In a dry-card compass, a steel pivot 10 mm long must stand upright on the axis with its point 10.7 mm above the case's floor; this part carries it. The pivot's shank is 2.53 mm in diameter and presses 2.4 mm deep, and the floor is brass, 2.6 mm thick, with an M2 thread right through. A spring blade passes over the part, as low as 3.4 mm above the floor, and the pivot may be pushed sideways with 2 N about 10 mm up; 1,500 are needed a year.

The point's height settles this part: 10.7 mm less the 10 mm pivot puts the bottom of the hole 0.7 mm above the floor. Adding the 2.4 mm seat makes the body 3.1 mm high, which passes under the spring blade.

It is turned from C360 brass hexagon bar, 5 mm across flats. The hexagon takes a small spanner and leaves 1.25 mm of wall round the 2.5 mm hole, enough for the press fit. The hole and the face that sits on the floor are square to each other, so the pivot stands upright.

The M2 tail is 2.6 mm long, flush with the underside of the floor. A 1.1 mm relief under the shoulder lets the hexagon seat fully. The side load makes only 2 × 10 = 20 N·mm at the floor, which the wide shoulder takes.

The model, in CadQuery:

```python
"""Pillar."""

import math

import cadquery as cq

RELIEF = 1.1
BASE_Z = 0.2
FLOOR_Z = 2.8
PILLAR_AF, PILLAR_H, PILLAR_THREAD = 5, 3.1, 2
PIVOT_D = 2.5
PIVOT_SEAT = 2.4
PILLAR_TAIL = FLOOR_Z - BASE_Z


def threaded_end(d, length):
    """A thread that points down from z = 0, with its relief and chamfer."""
    root = d * 3 / 8
    return (
        cq.Workplane("XZ")
        .polyline([(0, 0), (0, -length), (root, -length), (d / 2, d / 2 - root - length), (d / 2, -RELIEF), (root, -RELIEF),
                   (root, 0)])
        .close()
        .revolve(360, (0, 0), (0, 1))
    )


pillar = (
    cq.Workplane("XY")
    .polygon(6, PILLAR_AF / math.cos(math.pi / 6))
    .extrude(PILLAR_H)
    .union(threaded_end(PILLAR_THREAD, PILLAR_TAIL))
    .faces(">Z")
    .workplane(origin=(0, 0, PILLAR_H))
    .hole(PIVOT_D, PIVOT_SEAT)
)

result = pillar
```
